- Pressure tube of a double-acting cylinder that closes one tine of a scrap grab.
- Bore 125 mm, for a piston with a 420 mm stroke.
- One end meets a cap with a spigot of 124.94 mm, 5 mm long. The other meets a threaded collar, 150 mm outside, with a lip of 127.94 mm, 2 mm long. From face to face there are 470 mm.
- At the end of the stroke the piston's last guide band runs 7.5 mm past the tube into the collar.
- A guard slides along the outside, with inner walls 78 mm from the axis.
- 300 bar inside, and 368 kN along the tube when the piston rests on its stop.
- The maker's lathe can't finish a bored tube longer than 0.5 m.
- 72 a year.

Drawn S355 tube of 150 x 12.5 mm gives the bore almost ready. At 300 bar its hoop stress is 166 MPa, about half the yield. Along the tube 368 kN gives 68 MPa, and 77 where the end is recessed for the collar's lip. The guard keeps 3 mm of clearance.

The thread for the gland isn't cut in this piece. At 470 mm the tube stays within the lathe's reach, and the collar brings the thread.

Both ends are bevelled at 30° with a 1.5 mm root face, so the seams go right through and can be dressed flush under the guard. The cap's spigot backs one seam. At the other end a recess, 128 mm wide and 2 mm deep, takes the collar's lip. Because the guide band crosses that joint, the bore is honed only after the collar is welded on.

The model, in CadQuery:

```python
"""Cylinder barrel."""

import math
import cadquery as cq


def tan(degrees):
    return math.tan(math.radians(degrees))


BORE = 125
BARREL_D = 150
SEAM_ANGLE = 30
SEAM_ROOT_FACE = 1.5
COLLAR_LIP_D = 128
COLLAR_LIP = 2
BARREL_L = 470


def turned(*points):
    """Revolves a section of (diameter, z) points about Z."""
    return (
        cq.Workplane("XZ")
        .polyline([(d / 2, z) for d, z in points])
        .close()
        .revolve(360, (0, 0), (0, 1))
    )


def seam(backing_d, z, way):
    """One side of a V butt at z, from its root face out to the barrel's skin; the piece lies toward way."""
    root = backing_d + 2 * SEAM_ROOT_FACE
    return [(root, z), (BARREL_D, z + way * (BARREL_D - root) / 2 * tan(SEAM_ANGLE))]


result = turned(
    (BORE, 0),
    *seam(BORE, 0, 1),
    *reversed(seam(COLLAR_LIP_D, BARREL_L, -1)),
    (COLLAR_LIP_D, BARREL_L),
    (COLLAR_LIP_D, BARREL_L - COLLAR_LIP),
    (BORE, BARREL_L - COLLAR_LIP),
)
```
